The robot's face needs a dark window that hides a camera yet lets it see. The front of the head will be recessed to suit your outline, with a ledge behind it to bond to.

The head's skin is an ellipsoid about a crosswise axis 1,388 mm above the floor: 127 mm radius round that axis, 136 mm to each side. The window must continue that skin without a step. The camera sits on the middle plane, looking level and forward. Its 14 mm lens is 1,326 mm high, its front face 92 mm ahead of the head's middle. The neck opening cuts the skin in front at 1,273 mm.

People will wipe it daily and look at it from arm's length. Nobody should see the camera. It goes in from outside. We make 200 a year.

Seen closely and looked through, the window needs good optics more than strength. Smoked acrylic moulded in a polished tool gives both a dark gloss and a clear view; sheet formed to this double curve would thin unevenly in front of the lens.

The outer face lies on the head's own ellipsoid. The inner face is the same form with every half-axis 2 mm shorter, which keeps the wall nearly even, so that the picture is hardly bent.

It is 188 mm wide and runs from 1,276 mm at the chin, just above the neck opening, to 1,341 mm at the middle of its upper edge and 1,350 mm near the corners. The lens at 1,326 mm ends 8 mm below the upper edge. The upper corners are drawn with a 12 mm radius on the plane that touches the skin at the window's middle; on the skin itself they come out tighter, at about 9 mm on average.

All edges run toward one point inside the head, 60 mm below its middle. The piece is thus smaller at the back than at the front, drops into its recess from outside, and leaves the mould easily. The mould must open along a line 30 degrees below level, which gives the edges 11 degrees of draft or more. Along the model's z, at 42 degrees, the middle of the chin would catch, because its edge runs at 41 degrees.

At the chin the neck opening sets how low the window can reach. The recess has 0.6 mm of play round the window. With the middle of the lower edge at 1,274 mm, only 1.1 mm of skin is left between recess and neck opening, and nothing at the window's back, where the slanting edge meets the opening's upright wall. At 1,276 mm there is 5.4 mm of skin, and about 3 mm at the back.

The model, in build123d:

```python
"""Visor. The origin is the head's middle, 1,388 above the floor; z runs out through the visor's middle, forward and 42 degrees below level, and y points forward and up."""

import functools
import math
from build123d import *

DRAFT = 0.7
HEAD_HALF, HEAD_R, HEAD_Z = 136, 127, 1388
EAR_SEAT = 128
VISOR_BROW = [(0, 1341), (92, 1350)]  # half width, height
VISOR_CHIN = [(92, 1350), (94, 1326), (84, 1302), (50, 1284), (0, 1276)]
VISOR_T = 2
VISOR_DROP = 42
VISOR_CORNER_R = 12
VISOR_APEX = -60  # its edge runs toward a point this far below the head's middle
FAR = 700


def sin(a):
    return math.sin(math.radians(a))


def cos(a):
    return math.cos(math.radians(a))


def tan(a):
    return math.tan(math.radians(a))


def corners(x, y, centre=(0, 0)):
    return [(centre[0] + i * x, centre[1] + j * y) for i, j in ((1, 1), (-1, 1), (-1, -1), (1, -1))]


@functools.cache
def head_form(wall=0.0, ears=True):
    """The head about its middle: an ellipsoid about the line through the ears, with a flat at each."""
    with BuildPart() as form:
        with BuildSketch(Plane.XZ):
            Ellipse(HEAD_HALF - wall, HEAD_R - wall)
            Rectangle(FAR, HEAD_R + 10, align=(Align.CENTER, Align.MAX), mode=Mode.INTERSECT)
        revolve(axis=Axis.X)
        for i, j in corners(1, 1) if ears else ():
            split(bisect_by=Plane((i * (EAR_SEAT - wall), 0, 0), z_dir=(i, j * tan(DRAFT), 0)), keep=Keep.BOTTOM)
    return form.part.solid()


VISOR_EYE = Vector(0, VISOR_APEX * cos(VISOR_DROP), -VISOR_APEX * sin(VISOR_DROP))


def visor_cone(grow=0.0):
    """In the visor's frame: the rays from its apex through its outline."""
    def laid(x, z):
        z -= HEAD_Z
        ahead = math.sqrt(HEAD_R**2 * (1 - (x / HEAD_HALF) ** 2) - z**2)
        ray = Vector(x, ahead * sin(VISOR_DROP) + z * cos(VISOR_DROP), ahead * cos(VISOR_DROP) - z * sin(VISOR_DROP)) - VISOR_EYE
        return tuple(ray * ((HEAD_R - VISOR_EYE.Z) / ray.Z))[:2]

    points = [laid(*p) for p in VISOR_BROW + VISOR_CHIN]
    wide, high, low = max(x for x, _ in points), points[0][1], points[-1][1]
    top, corner, *chin = [(x + grow * x / wide, y + grow * (2 * y - high - low) / (high - low)) for x, y in points]
    flipped = lambda p: (-p[0], p[1])
    with BuildSketch(mode=Mode.PRIVATE) as outline:
        with BuildLine():
            ThreePointArc(corner, top, flipped(corner))
            ThreePointArc(chin[2], chin[4], flipped(chin[2]))
            ThreePointArc(*chin[:3])
            ThreePointArc(*map(flipped, chin[:3]))
        make_face()
        fillet(outline.vertices().group_by(Axis.Y)[-1], VISOR_CORNER_R + grow)
    wire = outline.sketch.wire().moved(Pos(0, 0, HEAD_R - VISOR_EYE.Z))
    return Solid.make_loft([wire.transform_geometry(Matrix([[f, 0, 0, VISOR_EYE.X], [0, f, 0, VISOR_EYE.Y], [0, 0, f, VISOR_EYE.Z], [0, 0, 0, 1]])) for f in (0.3, 1.1)], True)


with BuildPart() as visor:
    add(visor_cone())
    add(head_form(0, False), mode=Mode.INTERSECT)
    add(head_form(VISOR_T, False), mode=Mode.SUBTRACT)

result = visor.part
```
